A spring and a cam work this lever, which moves the thread feeder of a warp tying machine. Places are from its pivot axis, at rest.

- Bearing: a pressed bush, 9.03 mm outside.
- Cam roller: centre 26.9 behind, 2 above, on a 4 mm plain stud. The cam lets the lever swing 25 degrees and brings it back.
- Main spring: hooks on a 4.02 mm pin and pulls forward, 68 N at rest, 49 N at full swing.
- Feeder: 3 mm thick, in the lever's plane. The lever pushes back a lug whose front face is 16 behind and reaches up to 46.5 below. The feeder's top edge runs 57 below. Its stroke is 22.5 mm.
- Link spring: 22 N, 0.9 mm wire, pulls the lever back from 12 behind, 43.5 below, and so holds the lug against it.

If a thread is missing, the feeder is blocked, and the lever may pull it with 25 N at most. 600 cycles a minute, oiled daily; 300 a year.

The lever must give 22.5 mm of stroke from a 25 degree swing, and pull a blocked feeder with no more than 25 N. I laser cut it from 3 mm C45, the feeder's own thickness, and ream the holes for bush, roller and spring pin.

The heel that drives the lug is a 4 mm radius, centred 12 mm behind the pivot and 50.5 below. It swings to 10.5 mm ahead, so its arc is nearly even about the pivot and its height changes by only 1.4 mm. That keeps rubbing on the lug short, and the heel 1.1 mm above the feeder's edge. The heel is induction hardened.

I hollow the arm's rear edge by 0.7 mm just above the heel. With a straight edge, the heel's arc ends 21 degrees above level, so in the last 4 degrees of the swing the edge meets the top of the lug and holds the feeder back: it moves 22.2 mm, 0.3 mm short. The hollow lets the arc run on to 35 degrees, so the lug stays on the heel through the whole swing and moves 12 + 10.5 = 22.5 mm. At full swing the lug's top corner, rounded to 1 mm, is 0.3 mm clear of the arm, and the link spring's hole keeps 0.8 mm of metal behind it.

The spring pin sits 15 mm below the pivot, the link spring's 1.5 mm hole 43.5. That limits the pull on a blocked feeder to 68 x 15 / 43.5 = 23 N.

The arm tapers toward the heel, as the bending does. At the spring pin's hole, 23 N x 28.5 mm gives about 14 MPa.

The model, in FreeCAD:

```python
"""Feeder lever."""

import FreeCAD as App
import Part
from FreeCAD import Vector
from math import acos, atan2, cos, degrees, dist, radians, sin

CAM_AT = (135, 116)
PRESS = 0.02
ROLLER_SEAT = 4 - PRESS  # for the plain 4 h6 seat of a cam follower's stud
BUSH_D = 9
LEVER_T = 3
HOOK_HOLE = 1.5
TOP_AT = (108, 145)
FEEDER_PIN = (108, 130)
HEAVY_BAR_D = 4
CAMS = {
    "feeder": dict(pivot=TOP_AT, arm=27, pitch=31, hand=1),
}


def polar(r, angle, about=(0, 0)):
    return about[0] + r * cos(radians(angle)), about[1] + r * sin(radians(angle))


def heading(a, b):
    return degrees(atan2(b[1] - a[1], b[0] - a[0]))


def rel(point, origin):
    return (point[0] - origin[0], point[1] - origin[1], *point[2:])


def apex(a, from_a, b, from_b, hand):
    """The point at given distances from a and b."""
    d = dist(a, b)
    return polar(from_a, heading(a, b) + hand * degrees(acos((from_a**2 + d**2 - from_b**2) / (2 * from_a * d))), a)


def roller_at(name):
    cam = CAMS[name]
    return apex(cam["pivot"], cam["arm"], CAM_AT, cam["pitch"], cam["hand"])


def flank(a, b):
    """The outward direction of the tangent from boss a to boss b, on the right of the way."""
    return heading(a, b) - degrees(acos((a[2] - b[2]) / dist(a[:2], b[:2])))


def web(radius, *chain):
    """A lever's outline: bosses (y, z, radius), each joined to the next by their tangents, with its inside corners rounded."""
    tour = [*chain, *chain[-2:0:-1]]  # out along one side and back along the other
    corners = []
    for before, boss, after in zip(tour[-1:] + tour[:-1], tour, tour[1:] + tour[:1]):
        start = flank(before, boss)
        turn = (flank(boss, after) - start + 90) % 360 - 90
        if turn > 0:
            centre, r = boss, boss[2]
        else:
            blend = radius if sin(radians(turn)) < -0.2 else 0  # slight bends stay sharp
            centre, r = polar((boss[2] + blend) / cos(radians(turn / 2)), start + turn / 2, boss), -blend
        steps = (0, 0.5, 1) if r else (0,)
        corners.append([Vector(-LEVER_T / 2, *polar(r, start + turn * step, centre)) for step in steps])

    edges = []
    for corner, following in zip(corners, corners[1:] + corners[:1]):
        if len(corner) == 3:
            edges.append(Part.Arc(*corner).toShape())
        edges.append(Part.LineSegment(corner[-1], following[0]).toShape())
    return Part.Face(Part.Wire(edges))


def hole(d, place):
    return Part.makeCylinder(d / 2, 600, Vector(-300, *place[:2]), Vector(1, 0, 0))


FEEDER_TIP = (120, 94.5)
LINK_HOLE = (120, 101.5)


def make_feeder_lever():
    """Its spring sends the feeder out, and the cam draws it back with the threads.."""
    roller, pin = (rel(p, TOP_AT) for p in (roller_at("feeder"), FEEDER_PIN))
    neck = rel((119, 98, 2.8), TOP_AT)  # hollows the rear edge, which so clears the top of the feeder's lug
    profile = web(1.5, (*roller, 4.5), (0, 0, 7), (*pin, 5), rel((119, 100.5, 2.8), TOP_AT), neck, (*rel(FEEDER_TIP, TOP_AT), 4))
    lever = profile.extrude(Vector(LEVER_T, 0, 0))
    return lever.cut([
        hole(BUSH_D, (0, 0)),
        hole(ROLLER_SEAT, roller),
        hole(HEAVY_BAR_D, pin),
        hole(HOOK_HOLE, rel(LINK_HOLE, TOP_AT)),
    ])


result = make_feeder_lever()
Part.show(result)
```
